- One of two beams that carry a drone's water tank between its landing skids, and tie the skids together.
- Skids: parallel 25 mm aluminium tubes, axes 460 mm apart and 12.5 mm above the ground. The beam joins them at the height of their axes.
- Tank support: an aluminium foot, 72 mm along the beam and 50 mm across it, stands on top, 10 mm above the skids' axes. Its centre is 28 mm to the right of the middle.
- Load: 150 N with the tank brim-full, three times that on a hard landing.
- The underside must not touch level ground.
- Wet grass, spray and mud.
- 120 a year.

The foot's height and the ground leave room for a beam 20 mm deep, centred on the skids' axes, with 2.5 mm of air under it. A round tube would give the foot only a line to stand on, so I use 40 by 20 mm box section with a 2 mm wall. It is 6061, which welds to the skids.

At 3 g the foot puts 450 N on the beam. With 202 and 258 mm to the two skids that is 450 × 202 × 258 / 460 = 51 N m. With its rounded corners the box has a section modulus of 1,376 mm³, so the stress is 37 MPa, low enough for metal softened by the welds.

Sawn stock needs no tool. Each end is notched to a 25 mm circle, so it wraps the skid and gives the weld a close fit. A 4 mm hole underneath vents the closed box during welding and drains it afterwards. Powder coat follows the welding.

The part in build123d (millimetres):

```python
"""Tank bearer."""

from functools import cache
from build123d import *

CUT = Mode.SUBTRACT
X, Y, Z = Vector(1, 0, 0), Vector(0, 1, 0), Vector(0, 0, 1)
SKID_D = 25
SKID_Y = 230
BEARER_W = 40
BEARER_H = 20
BOX_WALL = 2


def spot(point, axis=Z, across=None):
    """A place at a point, with its Z along an axis."""
    return Plane(Vector(point), x_dir=across, z_dir=axis).location


def rod(d, start, axis, length, mode=Mode.ADD):
    with Locations(spot(start, axis)):
        Cylinder(d / 2, length, align=(Align.CENTER, Align.CENTER, Align.MIN), mode=mode)


def hole(d, start, axis, depth, lead_in=0):
    rod(d, start, axis, depth, CUT)
    if lead_in:
        with Locations(spot(start, axis)):
            Cone(d / 2 + lead_in, d / 2, lead_in, align=(Align.CENTER, Align.CENTER, Align.MIN), mode=CUT)


def outline(plane, corners):
    """A polygon; a corner with a third number is rounded to that radius."""
    with BuildSketch(plane, mode=Mode.PRIVATE) as sketch:
        turn = sum(a[0] * b[1] - b[0] * a[1] for a, b in zip(corners, [*corners[1:], corners[0]]))
        Polygon(*[corner[:2] for corner in corners[::1 if turn > 0 else -1]], align=None)
        for u, v, radius in (corner for corner in corners if len(corner) == 3):
            fillet(sketch.vertices().sort_by_distance((u, v, 0))[0], radius)
    return sketch.sketch


def square_to(axis, station):
    """A sketch plane across an axis; its coordinates are y z, x z or x y."""
    return {"x": Plane.YZ.offset(station), "y": Plane.XZ.offset(-station), "z": Plane.XY.offset(station)}[axis]


def prism(axis, span, corners, mode=Mode.ADD):
    extrude(outline(square_to(axis, min(span)), corners), abs(span[1] - span[0]), dir={"x": X, "y": Y, "z": Z}[axis], mode=mode)


def oblong(u, v, radius):
    return [(u[0], v[0], radius), (u[1], v[0], radius), (u[1], v[1], radius), (u[0], v[1], radius)]


def both(half):
    return -half, half


COPE = 8.5  # a coped tube ends this far from the axis of the tube that it is welded to


@cache
def make_tank_bearer():
    with BuildPart() as bearer:
        prism("x", both(SKID_Y - COPE), oblong(both(BEARER_W / 2), both(BEARER_H / 2), 3))
        prism("x", both(SKID_Y), oblong(both(BEARER_W / 2 - BOX_WALL), both(BEARER_H / 2 - BOX_WALL), 1), CUT)
        for x in both(SKID_Y):
            hole(SKID_D, (x, -BEARER_W, 0), Y, 2 * BEARER_W)
        hole(4, (0, 0, -BEARER_H / 2), Z, BOX_WALL)  # vent and drain
    return bearer.part


result = make_tank_bearer()
```
